- Joins a tonearm's tube to its pivot and lets the arm tilt up and down.
- Datum: crossing of the swing and tilt axes; the arm points forward.
- Tilt pin: 2 mm thick, 20 mm long, polished, and knurled for 2 mm at one end. It must stay fixed in this piece and turn in a fork 15.6 mm wide, 8 mm long and 3 mm high above the pin.
- Tube: 6 mm outside, ends 18 mm ahead; three thin wires come out of it and go down through the shelf 8 mm ahead of the pin and 7 mm to one side.
- Balance spring: 3.8 mm outside, 12 mm ahead of the pin, from a shelf 9 mm below to a seat 5 mm above; pushes up with 0.67 N.
- The same shelf, 16 mm in radius, should stop the arm when a hand raises it 15 to 20 degrees.
- Room: lid 10 mm above, back wall 20 mm behind.
- 200,000 a year.

This is a small cap over the fork, open below, so one ABS moulding with side pins does it. It is 20 mm wide with 2 mm walls, which leaves the fork a few tenths of a millimetre each side. The roof is 7 mm above the pin, under the lid's 10.

The pin holes are 1.98 mm. The pin goes in plain end first, and its knurl bites into the first wall it passed and holds it here, since ABS would relax round a plain pin. Its polished length turns freely in the fork.

A nose, 10 mm square, reaches 28 mm ahead. It holds the tube in a socket 10 mm deep and 6.2 mm wide, which leaves room for adhesive. I don't rely on a press fit, since ABS would relax and let the head twist. A 4 mm hole behind the socket passes the wires.

Inside the roof a tapered spigot centres the spring. The tail ends 14 mm behind the pin and 5 mm below it, so its lower edge meets the shelf when the arm is raised by 17.6 degrees.

The part in FreeCAD (millimetres):

```python
"""Arm housing."""

from math import radians, tan

import FreeCAD as App
import Part
from FreeCAD import Vector

PIVOT_D = 2
PLASTIC = 2
DRAFT = 1
PIN_TIGHT = 0.02
TUBE_FROM = 18
SOCKET = 10
SOCKET_D = 6.2
LEAD_HOLE = 4
HOUSING_TAIL, HOUSING_HALF, BALANCE_X = 14, 5, -12


def drafted_block(x, length, width, radius, height):
    """Drafted block with rounded corners, centred on x and standing on the housing's open side."""
    inset = height * tan(radians(DRAFT))
    a, b = length / 2, width / 2
    cx, cy = a - radius, b - radius

    # Two crossed wedges carry the flat sides, quarter cones fill the corners
    along_x = Part.Face(Part.makePolygon([
        Vector(-a, -cy, 0),
        Vector(a, -cy, 0),
        Vector(a - inset, -cy, height),
        Vector(-a + inset, -cy, height),
        Vector(-a, -cy, 0),
    ])).extrude(Vector(0, 2 * cy, 0))
    along_y = Part.Face(Part.makePolygon([
        Vector(-cx, -b, 0),
        Vector(-cx, b, 0),
        Vector(-cx, b - inset, height),
        Vector(-cx, -b + inset, height),
        Vector(-cx, -b, 0),
    ])).extrude(Vector(2 * cx, 0, 0))

    corner = Part.makeCone(radius, radius - inset, height, Vector(0, 0, 0), Vector(0, 0, 1), 90)
    corners = [
        corner.rotated(Vector(0, 0, 0), Vector(0, 0, 1), angle).translated(Vector(px, py, 0))
        for px, py, angle in ((cx, cy, 0), (-cx, cy, 90), (-cx, -cy, 180), (cx, -cy, 270))
    ]
    block = along_x.multiFuse([along_y] + corners).removeSplitter()
    return block.Solids[0].translated(Vector(x, 0, -HOUSING_HALF))


def bore(d, low, high):
    """Round cutter along X."""
    return Part.makeCylinder(d / 2, high - low, Vector(low, 0, 0), Vector(1, 0, 0))


front = TUBE_FROM + 0.5
middle = (HOUSING_TAIL - front) / 2

housing = drafted_block(middle, HOUSING_TAIL + front, 20, 3, 2 * HOUSING_HALF + PLASTIC)
top = max(housing.Faces, key=lambda face: face.CenterOfMass.z)
housing = housing.makeFillet(1.5, top.Edges)

nose = drafted_block(-TUBE_FROM, 2 * SOCKET, 10, 1, 2 * HOUSING_HALF)
cavity = drafted_block(
    middle, HOUSING_TAIL + front - 2 * PLASTIC, 20 - 2 * PLASTIC, 1, 2 * HOUSING_HALF
)
balance_boss = Part.makeCone(
    1 + 2 * tan(radians(12)),
    1,
    2,
    Vector(BALANCE_X, 0, HOUSING_HALF),
    Vector(0, 0, -1),
)
pivot = Part.makeCylinder((PIVOT_D - PIN_TIGHT) / 2, 20, Vector(0, -10, 0), Vector(0, 1, 0))

result = (
    housing.fuse(nose)
    .cut(cavity)
    .fuse(balance_boss)
    .cut(bore(SOCKET_D, -TUBE_FROM - SOCKET, -TUBE_FROM))
    .cut(bore(LEAD_HOLE, -TUBE_FROM, PLASTIC - TUBE_FROM))
    .cut(pivot)
    .removeSplitter()
)
Part.show(result)
```
